- Fixed sleeve on the front of a robot's elbow. The forearm's spindle turns inside it, and it carries that spindle's outer bearing and seal.
- Datum: the elbow's front face and the spindle axis. The face is 116 mm wide, with eight M4 threads on a 100 mm circle from 22.5°.
- On that face sits a reducer flange, 84 mm across and 7 mm thick. Its screw heads reach 10 mm out, within 79.5 mm across.
- Bearing: 60 × 78 × 10 mm, its near side 98 mm out. The reducer alone must fix the spindle's axial position.
- Seal: 65 × 80 × 8 mm, outside the bearing.
- The turning forearm begins 131.5 mm out.
- A cover's edge crosses the face 53.5 mm above the axis.
- Bearing load: about 400 N steady, 1.2 kN in an emergency stop.
- Oil mist and dust; in view. 300 a year.

Everything here is round about one axis, and the bearing must line up with the reducer. So the collar is turned from 6061, with an 84 mm bore that centres it on the reducer's flange.

It is 130 mm long, 1.5 mm short of the forearm. The tube is 90.6 mm outside and 81 mm inside, which clears the reducer's screw heads. With 1.2 kN at the bearing it gives about 0.012 mm, 0.005 in bending and 0.007 in shear, as the tube is so short. So 4.8 mm of wall is plenty.

The bearing's shoulder lies 0.3 mm behind its outer ring. The ring can float, and the reducer alone locates the spindle. The 80 mm seal seat opens beyond it, so both parts go in from the nose.

The foot flares to 114 mm for eight M4 screws, whose heads sit in pockets cut into the flare. A flat 52.5 mm above the axis clears the cover by 1 mm. The foot meets the elbow metal to metal, and bare faces would let oil mist creep in behind the nose's seal. So before it is screwed down, its face gets a thin, unbroken bead of anaerobic flange sealant on a 90 mm circle, in the 5 mm between the bore and the screw holes. Such a sealant lets the faces touch, so the collar still stands square. Outside it is tumbled and painted, with the seats masked. A small groove at the nose marks zero.

The model, in CadQuery:

```python
"""Collar. It stands on the elbow's front face at z = 0, with its nose toward +z; what is above the axis on the robot is toward +y here."""

import cadquery as cq

LEAD_IN = 0.5
FLOAT = 0.3  # between a steady bearing's outer ring and its shoulder: the reducer alone locates the axis
TICK_WIDE = 2  # every axis has a pair of zero marks, which line up with the upper arm upright and the forearm and the hand level

SIZE_17_OD = 84
COLLAR_FLANGE_R, COLLAR_R, COLLAR_LONG, COLLAR_FLAT = 57, 45.3, 130, 52.5
NOSE_BEARING = (60, 78, 10)
NOSE_BEARING_Z = 98
NOSE_SEAL = (65, 80, 8)
TICK_LONG, TICK_DEEP = 3, 5
SCREW_PCD, SCREW_COUNT, SCREW_START = 100, 8, 22.5  # inside them, a bead of anaerobic flange sealant on a circle of 90 shuts the foot
SCREW_GRIP, SCREW_CLEARANCE = 4, 4.5
COUNTERBORE_D, COUNTERBORE_DEEP = 9.2, 30
SEAL_Z = NOSE_BEARING_Z + NOSE_BEARING[2] + 3

seat_r = SIZE_17_OD / 2
seal_r = NOSE_SEAL[1] / 2
bearing_r = NOSE_BEARING[1] / 2
COLLAR = [
    (seat_r + LEAD_IN, 0),
    (COLLAR_FLANGE_R - LEAD_IN, 0),
    (COLLAR_FLANGE_R, LEAD_IN),
    (COLLAR_FLANGE_R, 4),
    (COLLAR_R, 22),
    (COLLAR_R, COLLAR_LONG - LEAD_IN),
    (COLLAR_R - LEAD_IN, COLLAR_LONG),
    (seal_r + 1, COLLAR_LONG),
    (seal_r, COLLAR_LONG - 1),
    (seal_r, SEAL_Z),
    (bearing_r + LEAD_IN, SEAL_Z),
    (bearing_r, SEAL_Z - LEAD_IN),
    (bearing_r, NOSE_BEARING_Z - FLOAT),
    (37, NOSE_BEARING_Z - FLOAT),
    (37, NOSE_BEARING_Z - 6),
    (40.5, NOSE_BEARING_Z - 10),
    (40.5, 8),
    (seat_r, 8),
    (seat_r, LEAD_IN),
]

collar = (
    cq.Workplane("XZ")
    .polyline(COLLAR)
    .close()
    .revolve(360, (0, 0, 0), (0, 1, 0))
    .edges(cq.selectors.NearestToPointSelector((0, 0, 4)))
    .fillet(2)
    .edges(cq.selectors.NearestToPointSelector((0, 0, 22)))
    .fillet(25)
)

# clears the belt cover
beyond_flat = cq.Workplane("XY").box(200, 50, 200, centered=(True, False, True)).translate((0, COLLAR_FLAT, 0))
collar = collar.cut(beyond_flat)

counterbores = (
    cq.Workplane("XY", origin=(0, 0, SCREW_GRIP))
    .polarArray(SCREW_PCD / 2, SCREW_START, 360, SCREW_COUNT)
    .circle(COUNTERBORE_D / 2)
    .extrude(COUNTERBORE_DEEP)
)
clearance = (
    cq.Workplane("XY")
    .polarArray(SCREW_PCD / 2, SCREW_START, 360, SCREW_COUNT)
    .circle(SCREW_CLEARANCE / 2)
    .extrude(SCREW_GRIP)
)
collar = collar.cut(counterbores).cut(clearance)

# A zero mark: a groove in the nose's end face
tick = (
    cq.Workplane("XY", origin=(0, COLLAR_R - 0.2 + TICK_LONG / 2, COLLAR_LONG))
    .slot2D(TICK_LONG + TICK_WIDE, TICK_WIDE, 90)
    .extrude(-TICK_DEEP)
)
collar = collar.cut(tick)

result = collar
```
